Inside each track frame of a crawler, a tensioner pushes the idler wheel out to keep the rubber belt tight. This part takes the push at the tensioner's other end.

- The frame is an upturned steel channel: inner faces 99 each side of the middle, inside top 269 above the ground, inner corner radius 14.
- The tensioner's foot is 100 wide and bears from 180 to 269 above the ground.
- Push: 23 kN along the track, centred 215 above the ground. This is twice the belt's greatest pull.
- A roller of 124 diameter turns below. Its axle is 104 above the ground and 41 mm from the part's near face, on the side away from the tensioner.
- Mud and water get in.
- 80 needed a year.

A 23 kN push across a channel is best led straight into its three walls. I fill the channel with a flat 10 mm plate of S355, laser-cut and welded along both sides and the top. The top weld goes on the roller's side only: the foot reaches right up to the channel's inside top, and a bead on its side would hold it off the plate. The top corners have the channel's own 14 mm radius, so the plate seats without grinding.

The lower edge is at 172. That covers the whole foot, which starts at 180, and leaves 17 mm to the roller at the nearest corner. Going lower would gain no bearing and would trap mud above the roller.

Shear is small: 23 kN over some 380 mm of welded edge, 10 thick, is about 6 MPa. Bending between the side walls is the harder case, since the foot is only half as wide as the channel. I want that measured on the first frame.

The model, in CadQuery:

```python
"""Thrust plate."""

import cadquery as cq

BEND_R = {1.5: 2, 2: 3, 3: 5, 4: 8, 5: 10, 6: 14}  # inside radius by thickness
FRAME_Y = 105
FRAME_TOP = 275
FRAME_T = 6


def make_thrust_plate():
    bottom, t = 172, 10
    y, top = FRAME_Y - FRAME_T, FRAME_TOP - FRAME_T
    return (
        cq.Workplane("XY", origin=(0, 0, bottom))
        .box(t, 2 * y, top - bottom, centered=(True, True, False))
        .edges("|X")
        .edges(">Z")
        .fillet(BEND_R[FRAME_T])
    )


result = make_thrust_plate()
```
